We need a removable winding key for a clockwork robot, turned between finger and thumb.

Measure outward from the shoulder where the winding square begins. The square is 3 across flats, 3.75 across its rounded corners and 8 long, its last 1.4 pointed; behind it the shaft is 4.4 round. The body's outer face is at 9.5, with a round hole of 7.2 that the key turns in. An arm swings past the shank between 15 and 21.8. It may touch the shank, but must not meet the grip. The carton leaves room to 50 outward and 20 from the axis.

Winding takes up to 74 N mm. Some owners keep twisting when the spring is tight: allow 0.3 N m without a lasting bend. It is handled often and should not rust. 16,000 a year.

The overload sets the sheet, so I take DC01 at 1.21 mm, stamped, folded and zinc plated. One folded blank is cheaper than a turned shank with wings joined on.

The socket is a folded square of 3.1 bore, standing on its corner with the seam on top. With its corners rounded it measures 6.3 across, so it turns inside the 7.2 hole. It is 21.4 long, and the wings widen only from 22, just outside the arm's path.

The socket's two lower sides run on unbroken into the wings and cross them as a rib, so torque never has to pass the open seam. The two upper sides end at a round relief, which lets them fold without tearing.

Each wing is a disc of R6.2 centred 11.8 from the axis. At 0.3 N m the fingers press with 300/23.6 = 13 N each. I estimate no set up to 0.34 N m, to be tested.

The model, in FreeCAD:

```python
"""Key."""

import FreeCAD as App
import Part
from FreeCAD import Vector
from math import asin, atan2, cos, degrees, dist, radians, sin, sqrt

SLIP = 0.03  # the relief reaches this far past the edge of a bend
KEY_T = 1.21
KEY_BEND = 0.65
KEY_SEAM = 0.1
KEY_RELIEF = 1.3
KEY_RELIEF_R = 0.6
KEY_NECK_W, KEY_NECK_X, WING_X, WING_Y, WING_R, KEY_BRIDGE_X = 7, 22, 34, 11.8, 6.2, 37
PLAY = 0.1
SQUARE = 3


def polar(r, angle, centre=(0, 0)):
    return centre[0] + r * cos(radians(angle)), centre[1] + r * sin(radians(angle))


def bearing(a, b):
    return degrees(atan2(b[1] - a[1], b[0] - a[0]))


def both_sides(half):
    return [*half, *((-x, y) for x, y in reversed(half) if x)]


def prism(points, length):
    """A (y, z) outline, extruded along x from the origin."""
    corners = [Vector(0, y, z) for y, z in points]
    return Part.Face(Part.makePolygon(corners + corners[:1])).extrude(Vector(length, 0, 0))


def round_corners(solid, points, length, radius):
    """Fillet the edges of a prism that run along x through the (y, z) points."""
    middles = [Vector(length / 2, y, z) for y, z in points]
    edges = [e for e in solid.Edges if any(e.CenterOfMass.distanceToPoint(m) < 1e-5 for m in middles)]
    return solid.makeFillet(radius, edges)


KEY_BORE, SOCKET_L = SQUARE + PLAY, KEY_NECK_X - KEY_RELIEF / 2


def socket_solid(inset):
    corner = (KEY_BORE / 2 + KEY_T - inset) * sqrt(2)
    points = [(0, -corner), (corner, 0), (0, corner), (-corner, 0)]
    lower = [points[0], points[1], points[3]]
    return round_corners(prism(points, SOCKET_L), lower, SOCKET_L, KEY_BEND + KEY_T - inset)


def rib_solid(inset):
    """All that lies above the lower (0) or upper face of the wings, and of the socket's two lower sides between them."""
    corner, level = (KEY_BORE / 2 + KEY_T - inset) * sqrt(2), (KEY_BEND + KEY_T / 2) * (1 - sqrt(2)) - KEY_T / 2 + inset
    length = WING_X + 2 * WING_R
    solid = prism(both_sides([(0, -corner), (corner + level, level), (2 * WING_Y, level), (2 * WING_Y, KEY_BORE)]), length)
    solid = round_corners(solid, [(corner + level, level), (-corner - level, level)], length, KEY_BEND + inset)
    return round_corners(solid, [(0, -corner)], length, KEY_BEND + KEY_T - inset)


def wing_plan():
    root, wing = (KEY_NECK_X, KEY_NECK_W / 2), (WING_X, WING_Y)
    touch = polar(WING_R, bearing(root, wing) + degrees(asin(WING_R / dist(root, wing))) + 90, wing)

    # Centre of the fillet between the wing's circle and the bridge
    r = KEY_T / 2
    x = KEY_BRIDGE_X + r
    bend = (x, WING_Y - sqrt((WING_R + r) ** 2 - (x - WING_X) ** 2))

    start = Vector(SOCKET_L, KEY_NECK_W / 2, 0)
    neck = Vector(*root, 0)
    tangent = Vector(*touch, 0)
    tip = Vector(*polar(WING_R, 45, wing), 0)
    wing_end = Vector(*polar(WING_R, bearing(wing, bend), wing), 0)
    bend_middle = Vector(*polar(r, (bearing(bend, wing) + 180) / 2, bend), 0)
    bridge = Vector(KEY_BRIDGE_X, bend[1], 0)

    half = [
        Part.LineSegment(start, neck).toShape(),
        Part.LineSegment(neck, tangent).toShape(),
        Part.Arc(tangent, tip, wing_end).toShape(),
        Part.Arc(wing_end, bend_middle, bridge).toShape(),
    ]
    other_half = [e.mirror(Vector(0, 0, 0), Vector(0, 1, 0)) for e in reversed(half)]
    bridge_edge, neck_edge = [Part.LineSegment(p, Vector(p.x, -p.y, 0)).toShape() for p in (bridge, start)]
    return Part.Face(Part.Wire([*half, bridge_edge, *other_half, neck_edge]))


# The socket's two lower sides run on unbroken into the wings. The folder cannot fade them out, so they cross the wings as a rib
wings = wing_plan().translated(Vector(0, 0, -KEY_NECK_W)).extrude(Vector(0, 0, 2 * KEY_NECK_W))
wings = wings.common(rib_solid(0)).cut(rib_solid(KEY_T))

seam, half_diagonal = KEY_BORE / sqrt(2) - KEY_SEAM, KEY_BORE / sqrt(2)
gap = prism(
    [(0, seam), (half_diagonal, seam + half_diagonal), (0, seam + 2 * half_diagonal), (-half_diagonal, seam + half_diagonal)],
    SOCKET_L,
)
socket = socket_solid(0).cut(socket_solid(KEY_T)).cut(gap)
key = wings.fuse(socket).removeSplitter()

relief = Part.makeBox(
    KEY_RELIEF, KEY_NECK_W, 2 * KEY_NECK_W,
    Vector(-KEY_RELIEF / 2, KEY_BORE / 2 - KEY_BEND - SLIP, -KEY_NECK_W),
)
relief = relief.makeFillet(KEY_RELIEF_R, [e for e in relief.Edges if abs(e.Length - 2 * KEY_NECK_W) < 1e-6])
for angle in (45, 135):
    placement = App.Placement(Vector(SOCKET_L, 0, 0), App.Rotation(Vector(1, 0, 0), angle))
    key = key.cut(relief.transformed(placement.toMatrix()))

result = key.removeSplitter()
Part.show(result)
```
